- Floor of a floor-standing electronics cabinet. It locates and carries the steel walls, floor beams and two uprights.
- Datum: the floor under the front left corner, x right, y back. The underside sits at z = 15 mm.
- Wall inner faces: front y = 2, rear y = 818, left x = 2. A rear left recess moves them to y = 433 and x = 90.
- The front and rear sheets have side returns reaching y = 20 and y = 800. On the left these lie at x = 2 to 4 and 90 to 92, on the right at 379 to 381.
- The right side is open to x = 381. A steel rail stands on the base there from x = 355 to 379. Its top, at z = 35 like the floor beams', carries a 10 kg panel.
- M10 feet pass at (29, 60), (352, 60), (29, 395), (117, 783) and (352, 783), M10 anchors at (75, 60) and (305, 783).
- Upright tabs, 16 x 2 mm, at (35, 255) and (285, 255).
- Load: 99 x 9.81 + 250 = 1,221 N.
- Clean room; 150 a year.

The base has to locate every wall and pass the feet, so I make it a shallow tray: 2 mm DC01, laser-cut, bent and powder coated after welding. At 150 a year this needs no tool of its own.

All edges fold up 20 mm. The flanges stiffen the sheet and give the walls a face to be welded to. The right one ends at z = 35, level with the rail that carries the panel, and closes that rail into a box.

The left flange starts at y = 22 and the recess flange ends at y = 798, each 2 mm clear of a wall return. In the recess's inner corner both flanges would need the same piece of flat sheet, so the step flange stops at x = 68.

Seven 11 mm holes pass the feet and anchors. Two slots of 16.25 x 2.25 mm take the upright tabs with 0.25 mm play, so the uprights locate themselves before welding.

CAD program (OpenSCAD, mm):

```openscad
// Base.

$fn = 96;
eps = 0.01;

// thickness and inner bend radius
T = 2;
R = 2;
MID = T / 2;
BEND = R + T;
CLEAR_M10 = 11;
WIDTH = 381;
DEPTH = 820;
FLOOR_GAP = 15;
STEP_X = 88;
STEP_Y = 435;
RIM = 20;
FRONT_CHANNEL_Y = 60;
STEP_CHANNEL_Y = 395;
REAR_CHANNEL_Y = 783;
FOOT_IN = 29;
UPRIGHT_SPAN = 250;
UPRIGHT_TAB = 16;
TAB_PLAY = 0.25;
CAGE_X = 160;
CAGE_Y = 262;
EAR_OUT = 10;

FEET = [[FOOT_IN, FRONT_CHANNEL_Y], [WIDTH - FOOT_IN, FRONT_CHANNEL_Y], [STEP_X + FOOT_IN, REAR_CHANNEL_Y],
        [WIDTH - FOOT_IN, REAR_CHANNEL_Y], [FOOT_IN, STEP_CHANNEL_Y]];
ANCHORS = [[75, FRONT_CHANNEL_Y], [305, REAR_CHANNEL_Y]];
UPRIGHTS = [for (s = [-1, 1]) [CAGE_X + s * UPRIGHT_SPAN / 2, CAGE_Y + T - EAR_OUT]];

edge = T + BEND;
right = WIDTH - BEND;
plan = [[right, edge], [edge, edge], [edge, STEP_Y - edge], [STEP_X + edge, STEP_Y - edge],
        [STEP_X + edge, DEPTH - edge], [right, DEPTH - edge]];
flanged = [[plan[0], plan[1]],
           [[edge, RIM + T], plan[2]],
           [plan[2], [STEP_X - RIM, STEP_Y - edge]],
           [[STEP_X + edge, STEP_Y + edge], [STEP_X + edge, DEPTH - RIM - T]],
           [plan[4], plan[5]],
           [[right, DEPTH - RIM], [right, RIM]]];

// The section of a bent sheet: x points outward, y upward.
module section() {
    steps = $fn / 4;
    polygon(concat(
        [[-T, 0]],
        [for (i = [0 : steps]) let (a = -90 + 90 * i / steps) [BEND * cos(a), BEND + BEND * sin(a)]],
        [[BEND, RIM], [R, RIM]],
        [for (i = [0 : steps]) let (a = -90 * i / steps) [R * cos(a), BEND + R * sin(a)]],
        [[-T, T]]
    ));
}

// A flange along an edge, outward (to the left of the edge) and upward.
module flange(start, end) {
    along = end - start;
    translate([start[0], start[1], FLOOR_GAP])
        rotate([0, 0, atan2(along[1], along[0])])
            rotate([90, 0, 90])
                linear_extrude(height = norm(along))
                    section();
}

difference() {
    union() {
        translate([0, 0, FLOOR_GAP])
            linear_extrude(height = T)
                polygon(plan);
        for (f = flanged)
            flange(f[0], f[1]);
    }
    translate([0, 0, FLOOR_GAP - eps])
        linear_extrude(height = T + 2 * eps) {
            for (p = concat(FEET, ANCHORS))
                translate(p)
                    circle(d = CLEAR_M10);
            for (p = UPRIGHTS)
                translate(p + [0, MID])
                    square([UPRIGHT_TAB + TAB_PLAY, T + TAB_PLAY], center = true);
        }
}
```
